This plate locks two tong arms shut when pulled out between their tails, and frees them when pushed in. Datum: pivot axis; +x the pull direction, y across; mm.

- Travel: 9 between stops.
- Guide: a gap 1.4 high and 12.6 wide, and a fixed round-ended key 5.2 wide, from x -10.5 to 2.7. The key takes the end stops.
- Arms shut: each tail's edge, 0.8 long and tilted 1.6°, has its rear corner at x 11.3, y ±6.09. It presses in with 30 N.
- Arms open: the corners stand at x 12.2, y ±3.79, and must hang free.
- Pivot play lets each arm shift 0.05 outward. Tips move 20 times as far as tails.
- Sprung teeth at x -7, tip radius 0.8, drop to y ±5.45 at both ends of travel.
- Plate pushed in: a soft tab, to be keyed, covers it from x 18.3; a 10 eyelet sits at x 36.3.
- Pull: 50 N. 300,000 a year.

The tails bear on its narrow edges and can rub as it slides, so the plate is hard: stainless spring steel 301, 1.2 mm thick, stamped in a progressive die and tumbled.

From the nose back, its features follow the travel:

- A slot 5.4 mm wide, from x -19.5 to 2.7. It is 9 mm longer than the key, so its ends are the stops.
- Two pairs of notches, 9 mm apart and about 0.8 mm deep.
- Two lands, sloped 1.6° so the tails lie flat, and 0.05 mm proud to take up the pivot's play. Each is held to ±0.05 mm, which is 1 mm at a tip.
- A 45° step down to a waist 6.8 mm wide, which clears the open tails by 0.4 mm.
- A 12.4 mm neck, a 6 mm hole to key the tab, and the eye.

The 50 N pull passes the webs beside the slot. At a notch they total 6.4 mm², so they see about 8 MPa.

The model, in FreeCAD:

```python
"""Lock plate."""

from math import cos, radians, sin, sqrt, tan

import FreeCAD as App
import Part
from FreeCAD import Vector

SPREAD, SPREAD_SHUT = 25.5, 3.2  # between the arms' backs, open and with the tips together
OPEN, SHUT = SPREAD / 2, SPREAD_SHUT / 2
BACK = 10.8
TAIL = 9.5
LIP_R, LIP_L = 1.6, 2.8  # the tail's end turns in square, as a beam that carries the lock plate's push across to the walls
PLAY = 0.1
PLATE_W, NOSE_X, NOSE_R, SLOT_W, SLOT_END = 12.4, -16.3, 7.6, 5.4, -19.5
PLATE_T, STROKE, NOSE_ANGLE = 1.2, 9, 48
LAND, WAIST_W, LIP_ROOM = 3, 6.8, 0.5  # the edges that lock the lips, and the waist that frees them
TAKE_UP = 0.05  # the lands stand this much proud, against the arms' play on the rivet
DETENT_X = -7
DETENT_R = 0.8
CATCH = 0.75
EYE_X = 36.3
EYELET_D = 10
EYE_R = 7.8
TAB_KEY_X = 25
TAB_KEY_D = 6
LIP = Vector(TAIL + LIP_R, BACK - LIP_R - LIP_L, 0)
LIP_OPEN, LIP_SHUT = (
    App.Rotation(Vector(0, 0, 1), -angle).multVec(LIP)
    for angle in (OPEN, SHUT)
)


def both_sides(half):
    """Corners (x, y, radius) of one side, then of the other."""
    return half + [(x, -y, r) for x, y, r in reversed(half)]


def rounded(corners):
    """A face with these corners (x, y, radius)."""
    points = [Vector(x, y, 0) for x, y, _ in corners]
    bends = []
    for i, (_, _, r) in enumerate(corners):
        corner = points[i]
        back = (points[i - 1] - corner).normalize()
        ahead = (points[(i + 1) % len(points)] - corner).normalize()
        half_angle = back.getAngle(ahead) / 2
        length = r / tan(half_angle)
        middle = corner + (back + ahead).normalize() * (r / sin(half_angle) - r)
        bends.append((corner + back * length, middle, corner + ahead * length))
    edges = []
    for i, (start, middle, end) in enumerate(bends):
        edges.append(Part.LineSegment(bends[i - 1][2], start).toShape())
        if corners[i][2]:
            edges.append(Part.Arc(start, middle, end).toShape())
    return Part.Face(Part.Wire(edges))


def plate_outline():
    """Eye, neck, waist, the lands on which the shut lips lie flat, the detent's two notches, and the round nose."""
    side, waist, r = PLATE_W / 2, WAIST_W / 2, PLATE_T / 2
    locked, slope = LIP_SHUT + Vector(-STROKE, TAKE_UP, 0), tan(radians(SHUT))
    step, waist_end = locked + Vector(LAND, -LAND * slope, 0), LIP_OPEN.x + LIP_ROOM
    deep, apex = CATCH + DETENT_R * (sqrt(2) - 1), NOSE_X - NOSE_R / cos(radians(NOSE_ANGLE))
    half = [(EYE_X + EYE_R, 1.25 * EYE_R, EYE_R), (TAB_KEY_X + 2, side, 5), (waist_end + r, side, r), (waist_end, waist, 1),
            (step.x + step.y - waist, waist, 2), (step.x, step.y, 3), (locked.x - (side - locked.y) / slope, side, 0)]
    for x in (DETENT_X, DETENT_X - STROKE):
        half += [(x + deep, side, r), (x, side - deep, r), (x - deep, side, r)]
    corners = both_sides([*half, (apex + side * tan(radians(NOSE_ANGLE)), side, 2)])
    middle = len(corners) // 2
    return [*corners[:middle], (apex, 0, NOSE_R), *corners[middle:]]


def slot():
    """The slot's outline, from its end to the origin."""
    r = SLOT_W / 2
    x = SLOT_END + r
    return Part.Face(Part.Wire([
        Part.LineSegment(Vector(x, -r, 0), Vector(0, -r, 0)).toShape(),
        Part.Arc(Vector(0, -r, 0), Vector(r, 0, 0), Vector(0, r, 0)).toShape(),
        Part.LineSegment(Vector(0, r, 0), Vector(x, r, 0)).toShape(),
        Part.Arc(Vector(x, r, 0), Vector(SLOT_END, 0, 0), Vector(x, -r, 0)).toShape(),
    ]))


def make_lock_plate():
    up = Vector(0, 0, PLATE_T)
    plate = rounded(plate_outline()).extrude(up).cut(slot().extrude(up))
    for x, size in ((TAB_KEY_X, TAB_KEY_D), (EYE_X, EYELET_D + PLAY)):
        plate = plate.cut(Part.makeCylinder(size / 2, PLATE_T, Vector(x, 0, 0)))
    return plate.translated(Vector(0, 0, -PLATE_T / 2))


result = make_lock_plate()
Part.show(result)
```
